When a spring throws the crank of a switch over, something must end its travel in both directions. One fixed pin does this, on a 3 mm steel plate. Sizes are from the crank's axis and the plate's outer face.

- Pin centre: 21 mm from the axis
- Crank: 3 mm thick, from 2.5 to 5.5 mm off the plate, with two straight radial flanks
- Each flank must stop 16.6 degrees from the line between axis and pin, which gives the crank its 110 degrees
- The spring passes over the pin, 7 mm off the plate
- Behind the plate, anything that projects must stay within 29 mm of the axis, where the box wall is open
- Steady load: 3.0 Nm of spring torque. The blow at the end of the throw carries up to 1.7 J, an estimate still to be tested
- The pin must never work loose; nobody can reach it once the handle is on
- 2,000 a year

The flanks' angle sets the diameter: 2 x 21 x sin 16.6 = 12 mm. The same round body then stops the crank in both directions.

It stands 5.5 mm off the plate, level with the crank's outer face. The flank lands over its full 3 mm thickness, and the spring passes 1.5 mm above.

Below the body an 8 mm shank goes through the plate and is staked into a 12 mm head behind it. A staked pin has no thread that repeated blows could loosen. The step from 12 to 8 mm seats the body squarely on the plate, and the head reaches 27 mm from the axis, inside the wall's opening.

Flank and pin touch 20 mm from the axis, so the spring presses with 3.0 Nm / 20 mm = 150 N. Acting 4 mm above the plate, that bends the shank with 150 x 4 / 50 mm³ = 12 MPa, which is little. The blow is another matter. The shank begins to yield at 235 MPa, which is a force of 235 x 50 / 4 = 2.9 kN. To stop 1.7 J with no more than that, the parts would have to give at least 1.7 J / 2.9 kN = 0.6 mm, and steel on steel gives far less. If the full 1.7 J reaches the pin, the shank yields, and repeated blows may tilt or loosen it. Before the pin is released, a switch must be thrown both ways for its full life, and the pin must then still stand square and tight. If it does not, the crank needs a buffer that takes up the blow before the pin does. Mild steel is ductile enough to stake. The pin is turned from bar and zinc plated.

The model, in CadQuery:

```python
"""Stop pin, as staked, about its own axis; z = 0 is the plate's outer face."""

import cadquery as cq

BOX_W = 235
SIDE = BOX_W / 2
PLATE_T = 3
STOP_D = 12
STOP_END = 8
FACE_X = SIDE + PLATE_T
CRANK_X = 123


def rivet_end(d, grip, blank):
    """The corners of a shank under z = 0: as turned, or with its head spun over."""
    if blank:
        return [(0, -grip - 2.7), (d / 2, -grip - 2.7), (d / 2, 0)]
    return [(0, -grip - 1.2), (0.75 * d, -grip - 1.2), (0.75 * d, -grip), (d / 2, -grip), (d / 2, 0)]


def stop_pin_profile(blank=False):
    height = CRANK_X + PLATE_T - FACE_X
    return rivet_end(STOP_END, PLATE_T, blank) + [(STOP_D / 2, 0), (STOP_D / 2, height), (0, height)]


profile = stop_pin_profile()

result = (
    cq.Workplane("XZ")
    .polyline(profile)
    .close()
    .revolve(360, (0, 0, 0), (0, 1, 0))
)
```
